Job: the clear window of a round car gauge, 20,000 a year. Heights are from the ring that it lies on.

The ring supports it from 51.2 mm diameter outward. The housing's mouth round it is 55.8 mm across at the ring and 55.9 mm at its rim, 1.3 mm up. A rubber seal, 53.6 mm inside and 2 mm wide, lies across the joint between window and rim; the window must offer it a face level with the rim and keep it centred. A metal bezel covers the edge down to a 51 mm opening, its underside at 2.2 mm.

A moving needle cap runs 1.0 mm behind the window. A thumb may press the middle with 30 N during cleaning and must not make it touch. Temperatures run from -20 to 70 °C. The visible area must be free of moulding marks.

Clear acrylic, injection moulded between polished halves, gives the view. The thumb load sets the thickness. At 2 mm the middle bends 0.55 × 30 × 25.6² / (3000 × 2³) = 0.45 mm at room temperature, within the 1.0 mm gap; a press at 70 °C is to be tested. At 1.5 mm it would bend 1.07 mm and touch.

The edge is only 1.3 mm thick, level with the housing's rim, so the seal lies flat over both. The step up to full thickness, 52.8 mm across, centres the seal and is hidden by the bezel. The front face stays 0.2 mm under the bezel.

The disc is 55.5 mm across. Warming by 50 K adds 0.00007 × 55.5 × 50 = 0.19 mm, and the mouth leaves at least 0.3 mm. The gate sits on a 0.5 mm deep flat in the edge, outside the view. The seal still bears on 0.45 mm of the window there.

CAD program (FreeCAD, mm):

```python
"""Lens. The ring that it lies on, the brief's zero for heights, is at z = 6.2 (LENS_Z); z points out toward the viewer."""

from math import radians, tan
import FreeCAD as App
import Part
from FreeCAD import Vector

DRAFT = 1
ROOT_R = 0.4
GATE_FLAT = 0.5  # depth of the flat on the rim: the gate's vestige stays inside the rim's circle
LENS_T = 2
RIM_Z = 7.5
LENS_Z = 6.2
SEAL_SEAT_D = 52.8
LENS_D = 55.5


def gate_flat(d, z):
    """Cutter for the drafted flat at the bottom of a rim that is d across at its parting level z."""
    y = GATE_FLAT - d / 2
    h = 2 * LENS_T
    dy = h * tan(radians(DRAFT))
    profile = Part.makePolygon([
        Vector(-d / 2, y + dy, z - h),
        Vector(-d / 2, y - dy, z + h),
        Vector(-d / 2, -d, z + h),
        Vector(-d / 2, -d, z - h),
        Vector(-d / 2, y + dy, z - h),
    ])
    return Part.Face(profile).extrude(Vector(d, 0, 0))


top_z = LENS_Z + LENS_T
bottom_r = LENS_D / 2 - (RIM_Z - LENS_Z) * tan(radians(DRAFT))
top_r = SEAL_SEAT_D / 2 - (top_z - RIM_Z) * tan(radians(5))

rim = Part.makeCone(bottom_r, LENS_D / 2, RIM_Z - LENS_Z, Vector(0, 0, LENS_Z))
# the step centres the seal
step = Part.makeCone(SEAL_SEAT_D / 2, top_r, top_z - RIM_Z, Vector(0, 0, RIM_Z))
lens = rim.fuse(step)

# the root of the step
root = [
    e for e in lens.Edges
    if isinstance(e.Curve, Part.Circle) and abs(e.Curve.Radius - SEAL_SEAT_D / 2) < 1e-4
]
lens = lens.makeFillet(ROOT_R, root)
lens = lens.cut(gate_flat(LENS_D, RIM_Z))

result = lens
Part.show(result)
```
